Two cables, each 6.2 mm thick, leave a bogie's housing beside a gear motor. They must be tied down close to their plugs, so that a tug never reaches the contacts. Please design the piece they are tied to.

It hangs from the motor's mount. Datum is the motor's axis on the mount's lower face, with x along the rail and y across it. The mount offers two M3 threads at (-12, -22.5) and (-5, -22.5). The cables run along x, with their middle at y -23.5 and 28 mm below the face. The motor is 36 mm in diameter. On the other side a fuse block begins at y -33, so the piece has to stand between cables and block.

Allow for a pull of 50 N along the cables. The unit works in clean room air and is wiped with alcohol. Yearly need: 800.

Between motor and fuse block there is only 15 mm, and the cables need most of it. A strip of 1.5 mm stainless 304 takes the least room; it is laser-cut and bent once. Its leg hangs at y -30, 2.25 mm clear of the fuse block.

The leg is 15 mm wide, with its flat along the cables, so a tug meets the width and not the thin side. 50 N at 28 mm on a section modulus of 56 mm³ gives 25 MPa. The cables' middle lies 6.5 mm beside the leg's, so a tug also twists the leg, with 29 MPa of shear. The leg bears both easily.

The foot sets the thickness of the sheet. The tug tips it over one edge, and the farther screw, 11 mm from there, holds it with 112 N. That screw's head begins 4.7 mm from the leg's middle. Counting half the foot's width, with a modulus of 2.8 mm³, the foot bends at 187 MPa, and 304 yields at 205 MPa. In 1.2 mm sheet it would bend at about 290 MPa and give way.

Two slots, 9 x 3 mm, lie 5 mm above and below the cables' middle. A tie passes through one, round the cables and back through the other, and can't slip down the leg. The lower corners are rounded to 2 mm.

The foot turns toward the motor, where the threads are, and ends 11 mm from the leg's middle. That leaves 1 mm to the motor's case. Two screws keep the finger from turning.

The model, in OpenSCAD:

```openscad
// Tie finger. Hangs from the motor mount, beside the gear motor; origin on the mount's face, over the leg

$fn = 96;

CLEAR_3 = 3.4;
SHEET = 1.5;  // in 1.2 the foot would yield when the cables are tugged
MOUNT_Z = 108;
FINGER_Z = 80;
FINGER_W = 15;
FINGER_HOLE = [3.5, 7.5];
FINGER_SLOT = [9, 3];
FINGER_SLOT_PITCH = 10;
FINGER_R = 2;
SLOT_R = 1;

t = SHEET;
x = FINGER_HOLE[0];
y = FINGER_HOLE[1];
level = FINGER_Z - MOUNT_Z;
bottom = level - FINGER_SLOT_PITCH;
eps = 0.01;

// Points on an arc around c, from angle a to angle b.
function arc(c, r, a, b, n = 24) =
    [for (i = [0:n]) let (w = a + (b - a) * i / n) c + r * [cos(w), sin(w)]];

// The section of sheet t thick, bent with inner radius r.
module strip(length, bottom, t, r) {
    c = [t / 2 + r, -t - r];
    polygon(concat(
        [[length, 0]],
        arc(c, r + t, 90, 180),
        [[-t / 2, bottom], [t / 2, bottom]],
        arc(c, r, 180, 90),
        [[length, -t]]
    ));
}

// What a fillet of radius r takes off a lower right corner at the origin.
module corner(r) {
    translate([-r, r])
        difference() {
            translate([0, -r - eps]) square(r + eps);
            circle(r);
        }
}

module rounded_rectangle(size, r) {
    offset(r = r) square([size[0] - 2 * r, size[1] - 2 * r], center = true);
}

difference() {
    rotate([90, 0, 90])
        linear_extrude(FINGER_W, center = true)
            strip(y + 3.5, bottom, t, t);

    rotate([90, 0, 0])
        linear_extrude(2 * t, center = true) {
            for (side = [0, 1])
                mirror([side, 0])
                    translate([FINGER_W / 2, bottom]) corner(FINGER_R);
            for (side = [-1, 1])
                translate([0, level + side * FINGER_SLOT_PITCH / 2])
                    rounded_rectangle(FINGER_SLOT, SLOT_R);
        }

    for (side = [-1, 1])
        translate([side * x, y, -t - eps])
            cylinder(d = CLEAR_3, h = t + 2 * eps);
}
```
